- Links the guides of a sliding deck to the column of a pipetting machine, so that the force that seats 96 tips returns to the column. 150 a year.
- Datum: head's axis; y backwards; mm.
- On top: four deck carriages, centres x ±40, y ±17, 32 wide, M3 threads 20 x 25 apart. The deck hides them from above.
- Column, over a 10 mm plate: M5 threads at x ±61, y 82 and 122, and x ±25, y 142; 6 mm dowels at x ±44, y 142. The plate has M5 threads at x ±92, y -47.
- Underneath: deck motor at y 34.5, 22 mm register, M3 threads 31 apart. Its pinion meshes with the deck's rack.
- Deck stop pins, 6 mm: x ±61.5, y -39.5. Sensor: y -35, M3, 19 apart, lead downwards.
- Load: 890 N at the datum, 1,300 N if the lift stalls.
- Room: x ±107, front y -58.

Pressing on tips bends this part like a short shelf fixed to the column. At the column's first screws a stalled lift gives 1,300 x 82 = 107 N m. On 193 mm of net width and 12 mm of thickness that is 23 MPa.

Stiffness decides the thickness. Under 890 N the plate alone gives 890 x 82³ / (3 x 69,000 x 29,400) = 0.08 mm; at 8 mm thick it would be 0.27 mm.

It is milled from 12 mm aluminium plate and anodised. The motor's 22.04 mm register and the holes for two 3 mm dowels behind the rear carriages are cut from one zero. The dowels place the deck and its rack, the register places the pinion, and so the mesh needs no adjustment.

The carriage screws are sunk from below, since the deck covers the carriages. The motor's go in from above. Stop pins and column dowels are pressed into through holes. A 12 mm hole with eased edges passes the sensor's lead.

CAD program (CadQuery, mm):

```python
"""Saddle."""

import cadquery as cq


def grid(xs, ys):
    return [(x, y) for y in ys for x in xs]


def row(count, pitch, middle=0):
    return [middle + (k - (count - 1) / 2) * pitch for k in range(count)]


def square(side, x=0, y=0):
    return grid(row(2, side, x), row(2, side, y))


CLEAR = {2.5: 2.9, 3: 3.4, 4: 4.5, 5: 5.5}
COUNTERBORE = {2.5: (4.8, 2.7), 3: (6, 3.5), 5: (9.5, 5.5)}
PRESS = 0.02
STOP_PRESS = 0.03
DOWEL_D, DOWEL_L, FLAG_IN = 3, 12, 4.5  # diameter, length, and how much of it stands out
STOP_D = 6
SADDLE_T = 12
SADDLE_W, SADDLE_BOLTS = 204, grid(row(2, 184), [-47])
LIP_Y = -58
DECK_L = 800
NESTS = row(6, 133)
DECK_TRAVEL = NESTS[-1] + 3
GUIDE_W = 32
CARRIAGE_HOLES = grid(row(2, 20), row(2, 25))
DECK_RAIL_YS = row(2, 34)
DECK_CARRIAGES = grid(row(2, 80), DECK_RAIL_YS)  # they stand still under the head
DECK_CARRIAGE_BOLTS = [(x + u, y + v) for x, y in DECK_CARRIAGES for u, v in CARRIAGE_HOLES]
GUIDE_DOWELS = [(x, y + (GUIDE_W + DOWEL_D) / 2) for x, y in DECK_CARRIAGES if y > 0]  # the rear carriages lie against them
DECK_STOPS = grid(row(2, DECK_L - 2 * DECK_TRAVEL - STOP_D), [-39.5])
PINION_Y = 34.5
NEMA17 = (42.3, 31, 2, 22)
DECK_MOTOR_BOLTS = square(NEMA17[1], 0, PINION_Y)
SENSOR_PITCH = 19
LEAD_HOLE = 12
LEAD_MOUTH = 14
DECK_SENSOR_Y = -35
DECK_SENSOR_BOLTS = grid(row(2, SENSOR_PITCH), [DECK_SENSOR_Y])
PLATE_T = 10
UPRIGHT_T = 12
UPRIGHT_W = 112
UPRIGHT_Y = 136
RIB_END_YS, UPRIGHT_END_XS, RIB_XS = (82, 122), row(2, 50), row(2, UPRIGHT_W + PLATE_T)
FRAME_BOLTS = grid(RIB_XS, RIB_END_YS) + grid(UPRIGHT_END_XS, [UPRIGHT_Y + UPRIGHT_T / 2])
COLUMN_DOWELS = grid(row(2, 88), [UPRIGHT_Y + UPRIGHT_T / 2])

FRONT_Y, BACK_Y = LIP_Y + 2, 152
top = cq.Workplane("XY", origin=(0, 0, SADDLE_T))
underside = cq.Workplane(cq.Plane(origin=(0, 0, 0), xDir=(-1, 0, 0), normal=(0, 0, -1)))

saddle = (
    cq.Workplane("XY")
    .moveTo(0, (FRONT_Y + BACK_Y) / 2)
    .rect(SADDLE_W, BACK_Y - FRONT_Y)
    .extrude(SADDLE_T)
    .edges("|Z")
    .fillet(6)
)

# Hole for the sensor's lead through the plate, with both edges eased
saddle = (
    saddle.copyWorkplane(top)
    .pushPoints([(0, DECK_SENSOR_Y)])
    .hole(LEAD_HOLE)
    .edges("%CIRCLE")
    .edges(cq.selectors.BoxSelector((-1, DECK_SENSOR_Y - 1, -1), (1, DECK_SENSOR_Y + 1, SADDLE_T + 1)))
    .chamfer((LEAD_MOUTH - LEAD_HOLE) / 2)
)

saddle = (
    saddle.copyWorkplane(top)
    .pushPoints(FRAME_BOLTS + SADDLE_BOLTS)
    .hole(CLEAR[5])
    .pushPoints(DECK_MOTOR_BOLTS)
    .cboreHole(CLEAR[3], *COUNTERBORE[3])
    .pushPoints([(0, PINION_Y)])
    .hole(NEMA17[3] + 0.04)  # the motor's register sets the mesh
    .pushPoints(DECK_STOPS + COLUMN_DOWELS)
    .hole(STOP_D - STOP_PRESS)
    .pushPoints(GUIDE_DOWELS)
    .hole(DOWEL_D - PRESS, DOWEL_L - FLAG_IN + 1)
    .pushPoints(DECK_SENSOR_BOLTS)
    .hole(3)
)

saddle = (
    saddle.copyWorkplane(underside)
    .pushPoints(DECK_CARRIAGE_BOLTS)
    .cboreHole(CLEAR[3], *COUNTERBORE[3])
)

result = saddle
```
